Job: pass a wrist joint's turning force from its reducer to the next link, and close the reducer's grease chamber. 54 N m at peak, in twist or bending.

With z = 0 at the next link's shoulder, that link has a 78 mm spigot 11.5 long. It has eight radial M3 threads at z = 7.4, first at 22.5°, and a 3 mm dowel on radius 35.5 at 0° that stands 3.5 mm out of its end. It must be lockable from outside. An 8 mm wide rubber band, 88 mm outside and 83.2 bore as moulded, hides the screws from z = 3.5.

The reducer's output face is at z = 17: sixteen M3 on a 54 mm circle, first at 0°, and a 45 mm recess 2.5 deep. An O-ring of 46 x 1 seals there. A cable tube of 12.02 mm is pressed into the middle. The fixed housing surrounds us from z = 12 with an 86 mm bore. Quantity: 900 a year.

Turned from 7075, because countersunk heads will bear in a wall of only 3.5 mm, and a softer grade would give sooner when they are tightened.

One side is a 78 mm socket, 12 mm deep, so the spigot stops on its shoulder and not on the floor. The eight countersinks lie at z = 7.5, 0.1 mm beyond the threads, and each head therefore draws the link home. Their row runs in the groove of the rubber band, which is seated on 85 mm and so stretched by about 2%. An 88 mm rim closes the groove on one side.

The 5 mm floor takes sixteen screws; at 54 N m of twist each bears about 125 N, and in bending the worst takes twice that. A 2 mm pilot with 0.03 mm of play centres the reducer and thickens the middle to 7 mm for the pressed tube. The O-ring groove, 1.5 wide and 0.75 deep, lies inside the screw circle, so no grease reaches the screws. The 85 mm body turns in the housing with 0.5 mm of air.

The model, in build123d:

```python
"""Small output flange."""

from build123d import *

LEAD_IN = 0.5
PLAY = 0.03
DOWEL_PLAY = 0.02
DRAW = 0.1  # a coupling's countersinks lie this much further from its face than the threads, so that the heads pull the faces tight
SEAL_SINK = 0.5
O_RING_GROOVE, O_RING_PLAY = {1: (1.5, 0.75), 1.5: (2, 1.15)}, 0.1  # width and depth by the cord: a quarter squeezed, three quarters full
SEAM_SLANT = 23
COUPLING_SCREWS = 8
OUTPUT_SCREWS = 16
COUPLING_START = 22.5
MOTOR_LEAD_ANGLE = 120
DOWEL_D = 3
BEARING_WIDTH = 7
WAVE_SPRING = 1.5
BOARD = 1.6
READER_GAP = 0.5
REDUCER_RECESS = 2
GROOVE_W = 1.6
DECK = 4
BRIDGE_SKIRT = 2
BRIDGE_SCREW = 30
BRIDGE_THREAD = 6
UNDER_BOARD = 2.5
CODE_HUB = 0.5
EFFICIENCY = 0.75  # of a reducer under load
CLEARANCE = {2.5: 2.9, 3: 3.4, 4: 4.5, 6: 6.6, 8: 9}
COUNTERSINK = {3: 6.8, 4: 9}


class Joint:
    """A joint module. z runs from the output face to the cap; the side port points along +x."""

    def __init__(self):
        # The torque that motor and reducer bear without a pause while holding or at welding speeds; at 2000 rpm the reducer's full life allows at_speed.
        self.rated = min(self.mean_limit, int(self.motor_torque * self.ratio * EFFICIENCY))
        self.r = self.d / 2
        self.spigot_h = self.ring_h + self.band_h
        self.coupling_z = self.ring_h + self.band_h / 2 - DRAW
        self.dowel_r = (self.spigot_d + self.spigot_bore) / 4
        self.nose_z = self.spigot_h + 0.5
        self.output_z = self.nose_z + self.floor
        self.race_z = self.output_z + self.output_h
        self.shield_z = self.race_z + self.race_h
        self.spline_top = self.shield_z - REDUCER_RECESS - 1.2
        self.recess_d = self.output_d + 1
        self.carrier_z = self.shield_z + self.flange
        self.seat_z = self.carrier_z + self.flange
        self.bulkhead_top = self.seat_z + self.bulkhead_h
        self.front_bearing_z = self.carrier_z - self.lip - BEARING_WIDTH
        self.groove_z = self.front_bearing_z - GROOVE_W
        self.shaft_z = self.front_bearing_z - 2
        self.wave_web_z = self.shaft_z - 4
        self.wave_z = self.output_z + 3.5
        self.seal_z = self.wave_z + SEAL_SINK
        self.sleeve_z = self.output_z + 2
        self.o_ring_sink = O_RING_GROOVE[self.cord][1] / 2
        self.stack_z = self.carrier_z + 1.5 + self.winding
        self.stack_top = self.stack_z + self.stack
        self.rear_bearing_z = self.stack_top + self.winding + 1.5
        self.shaft_room_z = self.carrier_z + 2, self.rear_bearing_z - 3
        self.spring_z = self.rear_bearing_z + BEARING_WIDTH
        self.brake_z = self.spring_z + WAVE_SPRING + self.lip
        self.reader_z = self.brake_z + self.pillars[0]
        self.motor_ring_z = self.reader_z - READER_GAP - self.code_h
        self.output_ring_z = self.reader_z + BOARD + READER_GAP
        self.deck_z = self.output_ring_z + self.code_h + CODE_HUB
        self.deck_top = self.deck_z + DECK
        self.tube_top = self.deck_top + 1
        self.tube_ends = [Pos(0, 0, self.nose_z) * Rot(180, 0, 0), Pos(0, 0, self.tube_top)]
        self.plug_slot = Rot(0, 0, MOTOR_LEAD_ANGLE) * Pos(self.lead_r - 0.5, 0, self.brake_z) * Rot(0, 0, 90)
        self.bridge_d, self.bridge_bore = self.carrier_d + 2 * BRIDGE_SKIRT, self.brake_d + 1
        self.bridge_screw_z = self.brake_z - BRIDGE_THREAD + BRIDGE_SCREW
        self.board_z = self.deck_top + UNDER_BOARD
        self.board_top = self.board_z + BOARD
        self.edge_r = self.board_d / 2 - 0.5
        self.well_z = self.board_top + self.pillars[1]
        self.pad_place = Rot(0, 0, MOTOR_LEAD_ANGLE) * Pos(self.phase_r + 2, 0, self.deck_top)
        self.port = Pos(self.port_x, 0, self.port_z) * Rot(0, 90, 0)
        self.seam = Plane(Pos(0, 0, self.seam_z) * Rot(0, -SEAM_SLANT, 0))


class Small(Joint):
    name = "Small"
    d, length, port_z, port_x, port_d, blend, seam_z, bevel, badge_d = 90, 121, 60, 60, 86, 3.5, 93, 5, 42
    ring_d, ring_h, band_h, band_seat = 88, 3.5, 8, 85
    wall, spigot_d, spigot_bore, floor, bulkhead_h, bulkhead_bore = 3, 78, 64, 5, 8.5, 67
    m, small_m, coupling_screw, reducer_screw, output_screw, brake_screw, cap_screw = 3, 2.5, 10, 30, 10, 16, 5  # screws
    size, ratio, at_speed, mean_limit, peak = 17, 101, 24, 39, 54  # reducer: N m at 2000 rpm, on average and at peak
    reducer_d, reducer_pcd, race_h, output_d, output_pcd, output_h, pilot_d, hat_d = 80, 74, 17, 60, 54, 9.5, 45, 44
    cord, flange_o_ring, shield_o_ring, track_d = 1, 46, 63, 15  # the seals of the grease chamber
    stator_d, stator_bore, stack, winding, rim, rotor_bore, motor_torque = 50, 35, 14, 4, 1.6, 26, 0.42
    flange, carrier_d, lip, lead_r, lead_hole = 2.5, 64, 1.5, 21, 5
    front_bearing, rear_bearing, tube_bearing, preload, seal_d = (25, 37), (20, 32), (12, 18), 100, 68  # 6805, 6804 and 6701; N
    shaft_bore, shaft_room, wave_pcd, flats, code_seat = 14, 21.5, 19.3, 17, 16
    brake_d, brake_h, brake_pcd, brake_torque = 48, 11, 41, 0.5
    code_d, code_h, tube_d, tube_bore = 30, 3, 13, 9.5  # encoder rings and cable tube
    motor_shim_d, output_shim_d = 22, 18  # DIN 988
    pillar_r, pillars, leg_w, pad, board_d, board_hole = 28, (15, 5), 16, (12, 26), 78, 16
    power_d, motor_lead_d, lanes, phase_r, loop_r, bight_r = 2.1, 3, (1.5, -2.3), 23, 18, 26  # harness
    link_d, link_bore, link_wall, link_flange_h, link_web, link_relief = 76, 62, 2, 22, 6, 0  # the link tube at this size's port


SMALL = Small()
OUTWARD = Rot(0, 90, 0)


def profile(*corners, plane=Plane.XZ):
    """A closed outline through (radius, z) corners; a third number chamfers that corner or, if negative, rounds it."""
    with BuildSketch(plane) as outline:
        Polygon(*[c[:2] for c in corners], align=None)
        for x, y, size in (c for c in corners if len(c) == 3):
            corner = outline.vertices().sort_by_distance((x, y, 0))[0]
            chamfer(corner, size) if size > 0 else fillet(corner, -size)
    return outline.sketch


def circle_of(radius, count, z=0, start=0):
    return [Rot(0, 0, start + k * 360 / count) * Pos(radius, 0, z) for k in range(count)]


def radial(d, z, place=Location()):
    """The places of a coupling's screws, facing outward on diameter d."""
    return [place * p * OUTWARD for p in circle_of(d / 2, COUPLING_SCREWS, z, COUPLING_START)]


def groove_radius(j, bore):
    """The middle of a face groove; the O-ring of this bore lies at its outer wall, where the pressure pushes it."""
    return bore / 2 + j.cord + O_RING_PLAY - O_RING_GROOVE[j.cord][0] / 2


def o_ring_groove(j, bore, z):
    """The groove in a face at z, whichever way that looks."""
    (width, depth), r = O_RING_GROOVE[j.cord], groove_radius(j, bore)
    return profile((r - width / 2, z - depth), (r + width / 2, z - depth), (r + width / 2, z + depth), (r - width / 2, z + depth))


j = SMALL

socket, seat, hub, pilot = j.spigot_d / 2, j.band_seat / 2, (j.tube_d - 1) / 2, (j.pilot_d - PLAY) / 2
with BuildPart() as part:
    outline = profile((socket, 0, LEAD_IN), (j.ring_d / 2, 0, LEAD_IN), (j.ring_d / 2, j.ring_h), (seat, j.ring_h), (seat, j.output_z, LEAD_IN),
                      (pilot, j.output_z), (pilot, j.sleeve_z, LEAD_IN), (hub, j.sleeve_z, 0.3), (hub, j.nose_z), (socket, j.nose_z))
    revolve(outline, Axis.Z)
    revolve(o_ring_groove(j, j.flange_o_ring, j.output_z), Axis.Z, mode=Mode.SUBTRACT)
    with Locations(circle_of(j.output_pcd / 2, OUTPUT_SCREWS)):
        Hole(CLEARANCE[j.m] / 2)
    with Locations((j.dowel_r, 0)):
        Hole((DOWEL_D + DOWEL_PLAY) / 2)
    with Locations(radial(j.band_seat, j.coupling_z + DRAW)):
        CounterSinkHole(CLEARANCE[j.m] / 2, COUNTERSINK[j.m] / 2, 6, 90)

result = part.part
```
